A flugelhorn's slide bends carry small spring-closed levers that let water out. Design the mount that holds such a lever on the bend.

- The tube is 11.45 mm outside, bent to a 12.25 mm mean radius. The mount sits on the outer curve.
- The pivot axis lies 6 mm above that curve, square to the plane of the bend.
- The lever's hub is 12.2 mm long and 4 mm in diameter, and must turn freely.
- The pivot screw has a 2.6 mm pin and an M2 × 0.4 thread 3.4 mm long. Its shoulder lies 6.3 mm from the bend's plane on one side, and the underside of its head 8.2 mm on the other.
- Two springs of 0.9 mm wire each rest a leg on the mount, the wire's centre 4.55 mm below the axis and its tip 4 mm to one side. Each presses with up to 18 N.
- Wet surroundings. 800 a year.

The screw must be tight while the lever stays free, and the two cheeks share that work. They stand 12.6 mm apart, 0.2 mm clear of the hub at each end. The far cheek is 3.4 mm thick and tapped M2, and its inner face stops the screw's shoulder. The near cheek is 1.6 mm thick with a plain 2.65 mm hole, and the head stays 0.3 mm clear of it. Tightening therefore never pinches the hub.

The base is 9 mm by 17.6 mm. Its top lies 5 mm below the axis, exactly where the spring legs need a floor. Its underside is hollowed to the doubly curved bend, so it seats itself for soldering.

That hollow, with two rounded cheeks, suits investment casting in CC754S brass. Both cheeks are then drilled in line, and the plain hole gets a small lead-in for the pin.

The model, in CadQuery:

```python
"""Crook saddle. The origin is on the pivot axis, in the bend's plane; z runs along the axis, y away from the tube."""

import cadquery as cq

WALL = 0.5
SLEEVE_D = 12.5
SLEEVE_BORE = SLEEVE_D - 2 * WALL
PLAY = 0.05
TUBE_D = SLEEVE_BORE - PLAY
EDGE = 0.3
PITCH = 24.5
CROOK_R = PITCH / 2
KEY_H = 6
SADDLE_L = 9
SADDLE_GAP = 12.6
SADDLE_T = 1
CHEEK_W = 5
CHEEK_T = 1.6
KEY_SCREW = 2
KEY_THREAD = 3.4
KEY_PIN = 2.6
SADDLE_BACK, SADDLE_FRONT = -SADDLE_GAP / 2 - KEY_THREAD, SADDLE_GAP / 2 + CHEEK_T
CROOK_KEY = (CROOK_R, TUBE_D / 2, 50, 40, 17.7)  # bend radius, tube radius; angles of cup and touch piece; opening


def bore(body, plane, d, depth):
    """Cuts a flat-bottomed hole into the piece that is being built."""
    return body.cut(cq.Workplane(plane).circle(d / 2).extrude(depth))


def countersink(body, plane, d, size=EDGE):
    """Gives a hole a lead-in; the plane lies on its mouth and looks into it."""
    cone = cq.Solid.makeCone(d / 2 + size, d / 2, size, plane.origin, plane.zDir)
    return body.cut(cq.Workplane(obj=cone))


def key_seat(key):
    """The bent tube under a saddle."""
    centre = cq.Vector(0, -key[0] - key[1] - KEY_H, 0)
    return cq.Workplane(obj=cq.Solid.makeTorus(key[0], key[1], centre, cq.Vector(0, 0, 1)))


cheeks = (
    cq.Workplane("XY", origin=(0, 0, SADDLE_BACK))
    .moveTo(-CHEEK_W / 2, 0)
    .lineTo(-CHEEK_W / 2, -KEY_H)
    .lineTo(CHEEK_W / 2, -KEY_H)
    .lineTo(CHEEK_W / 2, 0)
    .threePointArc((0, CHEEK_W / 2), (-CHEEK_W / 2, 0))
    .close()
    .extrude(SADDLE_FRONT - SADDLE_BACK)
    .cut(cq.Workplane("XY").box(SADDLE_L, 3 * KEY_H, SADDLE_GAP))
)

saddle = (
    cq.Workplane("XY")
    .box(SADDLE_L, 2 * SADDLE_T, SADDLE_FRONT - SADDLE_BACK)
    .edges("|Y")
    .fillet(1)
    .translate((0, -KEY_H, (SADDLE_FRONT + SADDLE_BACK) / 2))
)

part = cheeks.union(saddle).cut(key_seat(CROOK_KEY))
part = bore(part, cq.Plane((0, 0, 0)), KEY_PIN + PLAY, SADDLE_GAP)
part = countersink(part, cq.Plane((0, 0, SADDLE_FRONT), normal=(0, 0, -1)), KEY_PIN + PLAY)
part = bore(part, cq.Plane((0, 0, 0), normal=(0, 0, -1)), KEY_SCREW, SADDLE_GAP)

result = part
```
